The base of a prosthetic thumb needs a skin on its -y side, over an aluminium gear case that swings 60° about the y axis; x points along the thumb and z to its gripping side. The case's flank lies at y = -7.5 with M2 threads at (x, z) = (-2, -7.5) and (7.5, -8.5), a matching cover meets this one at y = 0, and a silicone sleeve 23.6 mm wide takes over at x = 25. Inside, from x = 13, runs the thumb's round core, up to 19.2 mm across, on the line y = 0, z = -11. The fixed fork that carries the case fills y = -6.1 to 6.1; at 12 mm radius it spans 113° to 139° from x toward z with the thumb shut, and 60° more with it open. On the fixed fork beside the case a cable duct, 4.5 mm wide, stands from y = -6.1 to -9.6 and from 8 mm radius outward, at 118° from x toward z with the thumb shut and 178° with it open; a 2.5 mm bundle of leads runs from it into the thumb, only knocks load the skin, and 150 a year are needed.

A thin, rounded shell with pockets on its inside suits sintered PA12, and 150 pieces don't justify a mould. It is blasted and dyed.

Round the swing axis the skin is a drum of 12.5 mm radius that reaches y = -9.9, with a 1 mm wall, so its outline hardly changes as the thumb turns. Forward it blends into an oval that ends at x = 24.7, just short of the sleeve. Its edge keeps 0.1 mm from the middle plane, which makes a 0.2 mm seam with the other cover.

The duct is the main constraint. At 8 mm radius its width spans about 16° to each side, and it travels 60°. The opening therefore runs from 99° to 197°, with about 3° to spare at each end. A 3.5 mm groove beside it leaves 0.5 mm all round the leads.

Two 5.6 mm bosses stand on the case's flank. The screw heads are only partly sunk, with 1.3 mm of nylon under them: the recesses are about 0.8 and 1.2 mm deep, so M2 pan heads, 1.6 mm high, stand about 0.8 and 0.4 mm proud.

The model, in CadQuery:

```python
"""Inner thumb cover."""

import math
import cadquery as cq

CLEAR = {1.6: 1.7, 2: 2.2, 2.5: 2.7, 3: 3.2, 4: 4.3}
MODULE = 0.6
TEETH = 25
WORM_D = 7
CENTRES = (MODULE * TEETH + WORM_D) / 2
CASE_HALF, BARREL_END, BARREL_LOW, BARREL_R = 5.4, 8.5, -16.5, 2.5
KNUCKLE_TIERS = ((11.3, 2), (10.2, 3.7), (9.2, CASE_HALF))
BAND = KNUCKLE_TIERS[0][1]
THUMB_RANGE = (0, 60)
THUMB_BASE = ((-11.5, -9.8, 9.8, -20.6, -1.5, 2.8, 2.9, -11), (6, -10, 10, -21.7, -1, 2.8, 2.7, -11), (16, -11.2, 11.2, -22.4, 0.2, 2.4, 2.3, -11),
              (24.7, -12, 12, -22.7, 0.9, 2.2, 2.2, -11))
BULGE_R = 12.5
BULGE_HALF = 9.9
BULGE_ROUND = 7
BULGE_BLEND = 4
THUMB_WALL = 1
THUMB_SCREWS = ((-2, -7.5), (7.5, -8.5))
THUMB_SCREW_SEAT = 8.8
THUMB_EDGE = 0.6
THUMB_LUGS = ((10.2, -4), (6, -18))
THUMB_HALF = 7.5
ARM_H = 6
FORK_HALF = 6.1
LEADS_D, DUCT_ANGLE, DUCT_R = 2.5, 118, (8, 13.5)  # the leads cross the swing axis beside the fork, whose duct holds them
SEAM_GAP = 0.2


def toward(r, angle):
    return r * math.cos(math.radians(angle)), r * math.sin(math.radians(angle))


def side(y=0):
    """A side view (x, z) at y; a negative extrusion goes toward +y."""
    return cq.Workplane("XZ", origin=(0, y, 0))


def window(x0, x1, z0, z1, r, depth):
    return side().moveTo((x0 + x1) / 2, (z0 + z1) / 2).rect(x1 - x0, z1 - z0).extrude(-depth).edges("|Y").fillet(r)


def sector(r0, r1, first, last, y0, y1):
    middle = (first + last) / 2
    return (
        side(y0)
        .moveTo(*toward(r0, first))
        .lineTo(*toward(r1, first))
        .threePointArc(toward(r1, middle), toward(r1, last))
        .lineTo(*toward(r0, last))
        .threePointArc(toward(r0, middle), toward(r0, first))
        .close()
        .extrude(y0 - y1)
    )


def section(x, y0, y1, z0, z1, above, below, mid):
    """A full oval across X, widest at height mid; above and below: 2 an ellipse, 4 nearly square."""
    y, half, edges = (y0 + y1) / 2, (y1 - y0) / 2, []
    for high, power in ((z1 - mid, above), (z0 - mid, below)):
        turns = [k * math.pi / 400 for k in range(401)]
        rise = [abs(math.sin(t)) ** (2 / power) if 0 < k < 400 else 0 for k, t in enumerate(turns)]
        fine = [cq.Vector(x, y + half * math.copysign(abs(math.cos(t)) ** (2 / power), math.cos(t)), mid + high * r) for t, r in zip(turns, rise)]
        run = [0]
        for a, b in zip(fine, fine[1:]):
            run.append(run[-1] + (b - a).Length)
        points = [fine[0]]
        for k in range(1, 12):
            s = run[-1] * k / 12
            i = sum(r <= s for r in run) - 1
            points.append(fine[i] + (fine[i + 1] - fine[i]) * ((s - run[i]) / (run[i + 1] - run[i])))
        points.append(fine[-1])
        ways = [cq.Vector(0, 0, way * high).normalized() * (run[-1] / 12) for way in (1, -1)]
        edges.append(cq.Edge.makeSpline(points, tangents=ways, parameters=list(range(13)), scale=False))
    return cq.Wire.assembleEdges(edges)


def domed(row, depth):
    """Rows that close a body's end over depth."""
    x, y0, y1, z0, z1, above, below, mid = row
    y = (y0 + y1) / 2
    return [(x + depth * (1 - math.sqrt(1 - f * f)), y + (y0 - y) * f, y + (y1 - y) * f, mid + (z0 - mid) * f, mid + (z1 - mid) * f, above, below, mid)
            for f in (0.12, 0.2, 0.3, 0.4, 0.5, 0.6, 0.7, 0.8, 0.87, 0.93, 0.97, 0.99, 1)]


def even(rows, count):
    """Rows at even steps, on curves through the given ones that never overshoot."""
    steps = [math.hypot(b[0] - a[0], max(abs(v - u) for u, v in zip(a[1:5], b[1:5]))) for a, b in zip(rows, rows[1:])]
    rates = [[(v - u) / h for u, v in zip(a, b)] for a, b, h in zip(rows, rows[1:], steps)]
    slopes = [rates[0], *([2 * p * q / (p + q) if p * q > 0 else 0 for p, q in zip(a, b)] for a, b in zip(rates, rates[1:])), rates[-1]]
    out = []
    for i in range(count):
        s, k = i * sum(steps) / (count - 1), 0
        while k < len(steps) - 1 and s > steps[k]:
            s, k = s - steps[k], k + 1
        t, h = s / steps[k], steps[k]
        out.append([(1 + 2 * t) * (1 - t) ** 2 * a + t * (1 - t) ** 2 * h * p + t * t * (3 - 2 * t) * b + t * t * (t - 1) * h * q
                    for a, b, p, q in zip(rows[k], rows[k + 1], slopes[k], slopes[k + 1])])
    return out


def body(rows, start, count):
    """A smooth solid along X through rows; start: depth of the dome there."""
    rows = even([*domed(rows[0], start), *rows[1:]], count)
    return cq.Workplane(obj=cq.Solid.makeLoft([section(*r) for r in rows]))


def bulge(wall):
    r, h, corner = BULGE_R - wall, BULGE_HALF - wall, BULGE_ROUND - wall
    return (
        cq.Workplane("ZY")
        .moveTo(0, -h)
        .lineTo(corner - r, -h)
        .tangentArcPoint((-r, corner - h), relative=False)
        .lineTo(-r, h - corner)
        .tangentArcPoint((corner - r, h), relative=False)
        .lineTo(0, h)
        .close()
        .revolve(360, (0, 0), (0, 1))
    )


def make_thumb_cover():
    room = 0.25
    cover = body(THUMB_BASE, start=7, count=30).faces(">X").edges().fillet(THUMB_EDGE)
    cover = (
        cover.union(bulge(0))
        .faces()
        .filter(lambda face: face.geomType() != "BSPLINE" and face.Center().x < BULGE_R)
        .edges()
        .filter(lambda edge: edge.geomType() == "BSPLINE")
        .fillet(BULGE_BLEND)
    )
    half = cq.Workplane("XY").box(50, 20 - SEAM_GAP / 2, 50, centered=False).translate((-20, SEAM_GAP / 2, -30))
    cover = cover.intersect(half).cut(bulge(THUMB_WALL))

    swing = (
        cq.Workplane("XZ", origin=(0, 0, -CENTRES))
        .polyline([(0, 0), (0, 10.5), (8.9, 10.5), (9.3, 13), (9.9, 17), (10.3, 25), (0, 25)][1:1] or [(10.5, 0), (10.5, 8.9), (13, 9.3), (17, 9.9), (25, 10.3), (25, 0)])
        .close()
        .revolve(360, (0, 0), (1, 0))
    )
    barrel = (
        side()
        .moveTo(-BARREL_END - room, -2.5)
        .lineTo(-BARREL_END - room, BARREL_LOW - room + BARREL_R)
        .tangentArcPoint((-BARREL_END - room + BARREL_R, BARREL_LOW - room), relative=False)
        .lineTo(12, BARREL_LOW - room)
        .lineTo(12, -1.5)
        .lineTo(0, -1.5)
        .close()
        .extrude(-(CASE_HALF + room))
    )
    cover = cover.cut(swing).cut(barrel)
    cover = cover.cut(window(-4.5 - room, 14, -CENTRES - ARM_H / 2 - room, -4, 1, THUMB_HALF))
    x, z = THUMB_LUGS[1]
    cover = cover.cut(window(x - 2, x + 2, z - 2, -CENTRES, 1.8, BAND + 1.2))
    fork = side().polyline([(0, 0), toward(20, 107), (-20, 15), (-20, -7), (-6, -4.8)]).close().extrude(-(FORK_HALF + 0.3))
    cover = cover.cut(fork)  # the fork's way

    screws = THUMB_SCREWS
    return (
        cover.union(side(THUMB_HALF).pushPoints(screws).circle(5.6 / 2).extrude(-(BULGE_HALF - THUMB_WALL - THUMB_HALF + 0.2)))
        .cut(side().pushPoints(screws).circle(CLEAR[2] / 2).extrude(-15))
        .cut(side(THUMB_SCREW_SEAT).pushPoints(screws).circle(4.4 / 2).extrude(-5))
    )


duct = sector(DUCT_R[0] - 0.4, BULGE_R, DUCT_ANGLE - 19, DUCT_ANGLE + THUMB_RANGE[1] + 19, FORK_HALF - 0.3, BULGE_HALF + 1)
groove = cq.Workplane(cq.Plane(origin=(5, 6.9, -2.6), normal=(13, -2.4, -2.6))).circle((LEADS_D + 1) / 2).extrude(13)

cover = make_thumb_cover()
cover = cover.cut(duct)  # the duct's way
cover = cover.cut(groove)  # the leads' groove

result = cover.mirror("XZ")
```
